Design the hub that carries a two-disc track sprocket on a gearmotor's shaft. The gearbox's face is the datum, and distances run outward from it.

- The shaft is 6 mm, ends at 21 mm, and has a flat over its last 12 mm that leaves 5.5 mm. A fixed boss of 12 mm diameter ends at 6 mm.
- The inner disc lies from 12.6 to 14.5 mm, with a round 12.2 mm bore.
- The outer disc lies from 39.5 to 41.4 mm. Its bore is 10.2 mm with two flats 8.2 mm apart, and an M6 screw with a washer clamps it.
- Three standoffs, 4.5 mm across flats, join the discs on a 22 mm circle, at 0°, 120° and 240° from the square to one of the outer disc's flats.
- Peak torque is 1.5 N m both ways; the track pulls sideways with 84 N, midway between the discs.
- The teeth must line up with the track without measuring.
- The hub must come off for service. 1,000 a year.

Nearly every surface is round, so the hub is turned, from free-cutting C360 brass, which also takes small threads cleanly.

It starts 1 mm clear of the boss and is 34.2 mm long. The shaft bore is 14 mm deep with a flat floor. When the shaft's end meets that floor, the discs are in line with the track.

The 12 mm body carries the inner disc and ends in a shoulder for the outer one. Beyond it stands a 10 mm spigot with flats 8 mm apart, which carry the torque. The spigot is 1.7 mm long, 0.2 mm less than the disc, so the washer clamps the disc and not the hub.

Two M3 set screws hold the shaft, one on its flat. They sit at 60° and 180°, between the standoffs, where a key can reach them. The flats also let the outer disc on half a turn round, which puts a standoff in front of each set screw, so check this before the M6 screw is tightened. The M6 thread is 12 mm deep. The first 2.5 mm is necked to 10 mm.

The part in FreeCAD (millimetres):

```python
"""Hub. Bored for the 6 mm motor shaft at Z = 0, and pushed home on it; tapped M6 at the other end, where the outer disc is clamped on a shoulder and driven by two flats. Z = 0 is the hub's inner end, 7 mm out from the gearbox's face, and Z points outward."""

from math import cos, radians, sin, tan

import FreeCAD as App
import Part
from FreeCAD import Vector

T = 1.9  # 14 gauge, for 2 mm
POD_IN, POD_W = 77.5, 54
TRACK_X = POD_IN + POD_W / 2
BOSS_L = 6
SHAFT_D = 6
SHAFT_L = 21
STANDOFF_L = 25
DISC_XS = (TRACK_X - STANDOFF_L / 2 - T, TRACK_X + STANDOFF_L / 2)
NECK_D, NECK_L, HUB_X = 10, 2.5, POD_IN + BOSS_L + 1
HUB_D, SPIGOT_D, HUB_AF, HUB_KEY_L = 12, 10, 8, 1.7
HUB_L = DISC_XS[1] + HUB_KEY_L - HUB_X
HUB_BORE_L = POD_IN + SHAFT_L - HUB_X  # the shaft's end meets the bore's flat floor when the teeth are in line with the track
HUB_THREAD_L, HUB_DRILL_L, HUB_CHAMFER = 12, 15, 0.3
SET_SCREW_Z = 10.5
SET_SCREW_TURNS = (60, 180)


def drill_hole(d, depth, point):
    """A blind hole from Z = 0 upward, full to depth, that ends in the drill's point."""
    tip = Part.makeCone(d / 2, 0, d / 2 / tan(radians(point / 2)), Vector(0, 0, depth))
    return Part.makeCylinder(d / 2, depth).fuse(tip)


core = drill_hole(5, HUB_DRILL_L, 118)
shoulder_z = HUB_L - HUB_KEY_L

hub = Part.makeCylinder(HUB_D / 2, shoulder_z - NECK_L, Vector(0, 0, NECK_L))
hub = hub.makeChamfer(HUB_CHAMFER, [e for e in hub.Edges if abs(e.CenterOfMass.z - NECK_L) < 0.01])
neck = Part.makeCylinder(NECK_D / 2, NECK_L)
spigot = Part.makeCylinder(SPIGOT_D / 2, HUB_KEY_L, Vector(0, 0, shoulder_z))
hub = hub.multiFuse([neck, spigot]).removeSplitter()

hub = hub.cut(Part.makeCylinder(SHAFT_D / 2, HUB_BORE_L))
hub = hub.cut(Part.makeCylinder(3, HUB_THREAD_L, Vector(0, 0, HUB_L), Vector(0, 0, -1)))
hub = hub.cut(core.rotated(Vector(0, 0, 0), Vector(1, 0, 0), 180).translated(Vector(0, 0, HUB_L)))

ends = [e for e in hub.Edges if e.CenterOfMass.z < 0.01 or e.CenterOfMass.z > HUB_L - 0.01]
hub = hub.makeChamfer(HUB_CHAMFER, ends)

for x in (-HUB_AF / 2 - HUB_D, HUB_AF / 2):
    hub = hub.cut(Part.makeBox(HUB_D, HUB_D, HUB_KEY_L, Vector(x, -HUB_D / 2, shoulder_z)))

for turn in SET_SCREW_TURNS:
    outward = Vector(cos(radians(turn)), sin(radians(turn)), 0)
    hub = hub.cut(Part.makeCylinder(1.5, HUB_D, Vector(0, 0, SET_SCREW_Z), outward))

result = hub
Part.show(result)
```
